An encoder's spindle links a machine coupling to a code disc hub and turns endlessly both ways at up to 4,000 rpm. Measured from its front tip, the coupling needs 8 g6 with a flat 10 long, 3 from the axis; two 8 × 22 × 7 bearings sit at 15.5 to 22.5 (slid on by hand) and 27 to 34 (tight), their inner rings 11 across beside seals of 11.1 bore; an 8 × 0.8 DIN 471 circlip lies against the front one, and a 0.5 shim of 6.1 bore starts at 35, followed by a hub with a 6 H7 bore from 35.5 to 41.3 that must not slip. The coupling pushes sideways with 98 N at 5 from the tip and 24.5 N along the axis either way; 50,000 are needed a year.

Stainless 303 turns freely and needs no plating that would upset the fits. The shaft is turned from bar, then its three fitted diameters are ground centreless in one plunge, which keeps them concentric.

They are 7.99 for coupling and front bearing, 8.005 for the tight rear ring, and 6.02 for the hub, which then grips with 0.004 to 0.025 of interference. A collar 1 thick fills the space between rear bearing and shim. At 10.5 across it stays inside the 11 mm inner ring and clear of the seal. Reliefs 0.9 wide on both sides of it let the wheel run out and the parts seat square.

The circlip groove is 7.6 across. Bending there is 98 × 10.6 / 43 = 24 MPa, which is low for this steel. The flat, 1 deep, is milled after grinding, so the wheel sees full rounds.

CAD program (build123d, mm):

```python
"""Shaft. z runs along the axis from the coupling toward the hub; the front tip is at z = -20."""

from build123d import *

EDGE = 0.5
BEARING_W = 7
FRONT_Z, REAR_Z = -4.5, 7  # the bearings' front faces
COLLAR_Z = REAR_Z + BEARING_W
SHAFT_D, JOURNAL_D, TIP_Z = 7.99, 8.005, -20  # 8 g6 for coupling and front bearing, 8 k6 in the rear one
FLAT_L = 10
FLAT_R = 3
GROOVE_D = 7.6
GROOVE_W = 0.9
CLIP_T = 0.8
CLIP_Z, JOURNAL_Z = FRONT_Z - CLIP_T, REAR_Z - EDGE
COLLAR_D, COLLAR_T, TAIL_D, TAIL_RELIEF_D = 10.5, 1, 6.02, 5.8  # the tail is pressed into the hub's 6 H7
COLLAR_TOP = COLLAR_Z + COLLAR_T
SHIM_T = 0.5
HUB_L = 4.5
NECK_L = 1.3
HUB_Z = COLLAR_TOP + SHIM_T
DISC_Z = HUB_Z + HUB_L
TAIL_Z = DISC_Z + NECK_L

end, journal, tail, groove, relief = SHAFT_D / 2, JOURNAL_D / 2, TAIL_D / 2, GROOVE_D / 2, TAIL_RELIEF_D / 2
with BuildPart() as shaft:
    with BuildSketch(Plane.XZ):  # with a grinding relief on each side of the collar
        Polygon((0, TIP_Z), (end - EDGE, TIP_Z), (end, TIP_Z + EDGE), (end, CLIP_Z), (groove, CLIP_Z), (groove, CLIP_Z + GROOVE_W),
                (end, CLIP_Z + GROOVE_W), (end, JOURNAL_Z), (journal, REAR_Z), (journal, COLLAR_Z - GROOVE_W), (groove, COLLAR_Z - GROOVE_W),
                (groove, COLLAR_Z), (COLLAR_D / 2, COLLAR_Z), (COLLAR_D / 2, COLLAR_TOP), (relief, COLLAR_TOP), (relief, COLLAR_TOP + GROOVE_W),
                (tail, COLLAR_TOP + GROOVE_W), (tail, TAIL_Z - EDGE), (tail - EDGE, TAIL_Z), (0, TAIL_Z), align=None)
    revolve(axis=Axis.Z)
    with Locations((FLAT_R, 0, TIP_Z)):  # flat for the coupling
        Box(SHAFT_D, SHAFT_D, FLAT_L, align=(Align.MIN, Align.CENTER, Align.MIN), mode=Mode.SUBTRACT)

result = shaft.part
```
